A tractor's 218 kg battery is hoisted straight up in front of a steel tower. Two guides, 180 mm either side of the middle, keep it from catching on what stands out from the tower. Design the guide.

Measured forward from the tower's front face, and up from the floor:
- the floor plate's top is at 106 mm;
- the seated battery's rear face is at 31 mm; the battery is 404 mm wide and 675 mm tall;
- a plug and socket stand out 24 mm, between heights 863 and 917;
- a ledge stands out 25 mm, between heights 987 and 998, within 100 mm of the middle;
- under the ledge a switch stands out 18 mm and an aerial 15 mm, between heights 926 and 980;
- the hood, which is off while the battery is hoisted, otherwise closes over the guides at about 975 mm.

A swinging battery may lean on a guide with 200 N. It must also find its way in again when lowered. Acid mist and damp are present. 120 guides a year.

The guide has to stand out further than 25 mm and stay short of 31. At 28 mm it is 3 mm proud of the ledge, 4 mm proud of the socket, and leaves the seated battery 3 mm.

A strip of 6 mm S235 set on edge does this: flat, laser-cut, welded to the tower and coated with the body. The 200 N runs along the strip's width into the tower, so it is hardly stressed.

It starts on the floor plate and keeps its full width up to 915 mm, practically the top of the socket. Above that its edge slopes back 26 mm over 45 mm, which leads the battery in when it is lowered. The strip ends at 960 mm, as the hood leaves no room for one that reaches past the ledge. Alone, it does not hold off the battery's lower edge for the last 80 mm or so, up past the ledge. In lowering, it alone would miss its need: the ledge's top is 38 mm above the strip's end, and a battery less than 25 mm from the tower comes down on the ledge before it meets the slope. Just below the ledge, it could still come down on the switch or the aerial, which both reach higher than the strip's end.

A loose guard bridges this height while the hood is off, and is asked of the lifting gear's designer: 2 mm steel sheet, 340 mm wide to hang between the strips, with two tabs that lie on the tower's top, either side of the handlebar's column, and hook 6 mm down over its back edge, just above the control panel. From the tower's top, at 1075 mm, it slopes out to the ledge's tip, and from there it runs straight down over the switch and the aerial to 920 mm, just above the socket, where a foot at each corner, folded back, bears on the tower. It stands out 27 mm, 1 mm less than the strips' full width, so that a rising battery does not catch under its lower edge. A rising battery that leans on it with 200 N also drags it upward, with some 60 N at a friction of 0.3, so a 100 N magnet in each tab holds it down. It is taken off before the hood goes on. Without the guard, the hoist has to be kept steady, and the battery kept at least 30 mm off the tower with a hand line until its lower edge is down at 915 mm.

The part in OpenSCAD (millimetres):

```openscad
// Battery runner.
//
// x runs forward, with the tower's front face at 471; y is the height above the floor; the thickness lies along z, half to either side of 0.

$fn = 96;

plate = 6;
belly = 75;
tower_front = 471;
duct_h = 25;
cell = [47, 198, 663];
cell_rows = 6;
tray_x = cell_rows * cell[0] + 8;
battery_x = 647;
battery_z = belly + duct_h + plate;
runner_x = battery_x - tray_x / 2 - 3;
runner_top = 960;

module runner() {
    linear_extrude(height = plate, center = true)
        polygon([
            [tower_front, battery_z],
            [runner_x, battery_z],
            [runner_x, runner_top - 45],
            [tower_front + 2, runner_top],
            [tower_front, runner_top]
        ]);
}

runner();
```
